- Job: this gear sits at the rear end of a hollow shaft that bends a robot's wrist, and is driven by a small motor pinion.
- Shaft: a 28.03 mm seat, 18 mm long, with a 4 × 4 × 14 mm parallel key sunk 2.5 mm.
- Front neighbour: a ball bearing, 30 × 47 × 9 mm, starts where the seat ends. Its inner ring is 36.8 mm across; the rest of its face must not be touched.
- Pinion: module 1, 17 teeth, 20°, 68 mm from the shaft's axis, with teeth covering the first 12 mm of the seat and 1 mm more on each side. The motor can slide to set the play.
- Load: up to 64 N m, both ways, at 640 rpm in oil.
- Quantity: 1,000 a year.

The centre distance leaves 136 − 17 = 119 teeth, a 7:1 step, and a gear 121 mm across. At 64 N m the tooth force is 64 / 0.0595 = 1,080 N, which a 12 mm face carries in case-hardened steel.

A 35 mm hub fills the other 6 mm of the seat. It meets only the bearing's inner ring and stays clear of the rest of its face. The keyway leaves just 1.7 mm of metal over it in the hub, which is acceptable because the thick gear body takes most of the grip. The 28 mm bore is 0.03 mm smaller than the shaft, and that press fit is backed by the key.

I turn, broach and hob it from 16MnCr5 and harden it. Then only the bore is ground. Hardening can leave the rim slightly out of true, so the teeth are cut for 0.1 mm of play, and the sliding motor takes up the excess.

CAD program (CadQuery, mm):

```python
"""Axis 5 gear."""

from math import acos, cos, degrees, pi, radians, sin, tan
import cadquery as cq

EDGE = 0.5  # lead-in on seats and shaft ends
PLAY = 0.1  # of a mesh at its drawn centres

MODULE = 1
COUNT = 119
WIDTH = 12
TIP = MODULE * (COUNT + 2)
HUB = (35, 6)  # diameter, length
BORE = 28
LENGTH = WIDTH + HUB[1]

KEY_4 = (4, 4, 14)
KEY_DEPTH = 2.5

PRESSURE = radians(20)


def polar(r, angle):
    return r * cos(radians(angle)), r * sin(radians(angle))


def half_tooth(r):
    """Half the angle that an involute tooth spans at radius r."""
    involute = lambda a: tan(a) - a
    base = MODULE * COUNT / 2 * cos(PRESSURE)
    return (pi / 2 - PLAY / 2 / MODULE) / COUNT + involute(PRESSURE) - involute(acos(min(1, base / r)))


def spur_outline():
    """Involute teeth, the first of them on +x."""
    root, tip = TIP / 2 - 2.25 * MODULE, TIP / 2
    middle = (root + tip) / 2
    at = lambda k, r, side: polar(r, 360 * k / COUNT + side * degrees(half_tooth(r)))
    outline = cq.Workplane("XY").moveTo(*at(0, root, -1))
    for k in range(COUNT):
        if k:
            outline = outline.lineTo(*at(k, root, -1))
        outline = (
            outline.threePointArc(at(k, middle, -1), at(k, tip, -1))
            .lineTo(*at(k, tip, 1))
            .threePointArc(at(k, middle, 1), at(k, root, 1))
        )
    return outline.close()


def key_floor(d):
    return d / 2 - KEY_DEPTH


def keyway_top(key, d):
    return key_floor(d) + key[1] + 0.3


key = KEY_4

gear = (
    spur_outline()
    .extrude(WIDTH)
    .faces(">Z").workplane(origin=(0, 0, WIDTH))
    .circle(HUB[0] / 2)
    .extrude(HUB[1])
    .faces(">Z").workplane(origin=(0, 0, LENGTH))
    .hole(BORE)
)

# lead-ins on the hub and at both ends of the bore
gear = gear.faces(">Z").edges().chamfer(EDGE)
gear = gear.faces("<Z").edges(cq.selectors.NearestToPointSelector((0, 0, 0))).chamfer(EDGE)

keyway = cq.Workplane("XY").box(keyway_top(key, BORE), key[0], LENGTH, centered=(False, True, False))

result = gear.cut(keyway)
```
